The wheel modules of a robot base slide in sideways under a 30 mm square frame rail and are then bolted up to it. The frame is welded, so the gap between module and rail varies from 2 to 4 mm. Something has to fill it.

- Two M8 bolts pass down through the rail's centre line, 44 mm apart, and are fitted last.
- The module's top is flat and ends flush with the rail's outer face; there is free room beyond.
- A cross tube is welded to the rail's inner face close by. Keep about 5 mm clear of that edge.
- The joint passes up to 1050 N of wheel load, besides the bolts' clamping.
- It is inserted from outside, with the module already in place.
- Dry rooms; 240 gaps to fill a year.

Because the gap differs from frame to frame, the piece should be cheap to keep in several thicknesses. A flat plate, laser-cut from 5052-H32 sheet, allows that: one outline, with the thickness picked from 2 to 4 mm after measuring. The nominal piece is 3 mm.

The outline is 30 × 64 mm with 3 mm corners. It sits 5 mm outward of the bolt line, so its inner edge clears the weld by 5 mm while 25 mm of its width still lies under the rail.

The bolts go in last, so two closed 9 mm holes will do. Open slots would only take away bearing area. Wheel load hardly matters here: 1050 N on more than 1200 mm² of contact is about 0.9 MPa.

The model, in CadQuery:

```python
"""Block shim. Origin: under the rail's middle. It goes in after the module, which so has room to slide in."""

import cadquery as cq

BLOCK_BOLT = 22
SHIM, SHIM_T, SHIM_OUT = (30, 64), 3, 5  # its thickness is picked to suit the welded frame, 2 to 4
CLEAR = {2.5: 2.9, 3: 3.4, 4: 4.5, 5: 5.5, 6: 6.6, 8: 9}

shim = (
    cq.Workplane("XY")
    .box(*SHIM, SHIM_T, centered=(True, True, False))
    .translate((SHIM_OUT, 0, 0))  # clear of the cross tube's weld
    .edges("|Z")
    .fillet(3)
)
bolt_holes = (
    cq.Workplane("XY")
    .pushPoints([(0, -BLOCK_BOLT), (0, BLOCK_BOLT)])
    .circle(CLEAR[8] / 2)
    .extrude(SHIM_T)
)

result = shim.cut(bolt_holes)
```
